A ring that should look like metal frames the only button on a household robot's top and keeps that button from falling out. Measured up from the flat deck below, on the button's axis, the top panel's underside lies at 2 mm and its upper face at 4 mm, with a 26.2 mm hole; the panel is screwed down last. The button is 21 mm across and has a 22.8 mm flange between 0.7 and 1.8 mm, which must stay free to rise another 0.5 mm. The deck has a 17 mm hole, and is otherwise clear to 20 mm from the axis. Thumbs press on it, and it is wiped with damp cloths. 100,000 a year are needed.

The ring has to look like metal, centre the button and need no fastener of its own. I mould it in a plating grade of ABS and chrome it, about 20 µm thick.

A foot 29.2 mm across and 2 mm high fills the space between deck and panel, so the panel traps it, and a thumb's push goes straight into the deck. Above the foot the ring is 26 mm across, 0.1 mm clear of the panel's hole all round, and stands 0.8 mm above the panel with a 0.7 mm radius on its outer edge.

The bore is 21.4 mm, which leaves the button 0.2 mm all round. Below 2.3 mm it widens to 24 mm. The step covers the button's flange by 0.7 mm all round and leaves it the 0.5 mm of rise.

CAD program (CadQuery, mm):

```python
"""Button ring, round the button's axis. Heights count from the ground under the robot, so the deck lies at z = 71."""

import cadquery as cq

WALL = 2
TOP_Z = 75
BUTTON_D = 21
RING_D = 26
DECK_Z = 71
BUTTON_PLAY = (0.7, 0.5)  # the button's flange is free down and up by so much; its switch clicks after 0.25


def button_flange():
    return DECK_Z + BUTTON_PLAY[0], DECK_Z + BUTTON_PLAY[0] + 1.1


inner, outer, under, ledge = BUTTON_D / 2 + 0.2, RING_D / 2, TOP_Z - WALL, button_flange()[1] + BUTTON_PLAY[1]
ring = (
    cq.Workplane("XZ")
    .polyline([(inner + 1.4, DECK_Z), (outer + 1.6, DECK_Z), (outer + 1.6, under), (outer, under), (outer - 0.05, TOP_Z + 0.8),
               (inner, TOP_Z + 0.8), (inner, ledge), (inner + 1.3, ledge)])
    .close()
    .revolve(360, (0, 0, 0), (0, 1, 0))
    .faces(">Z")
    .edges(cq.selectors.RadiusNthSelector(-1))
    .fillet(0.7)
)

result = ring
```
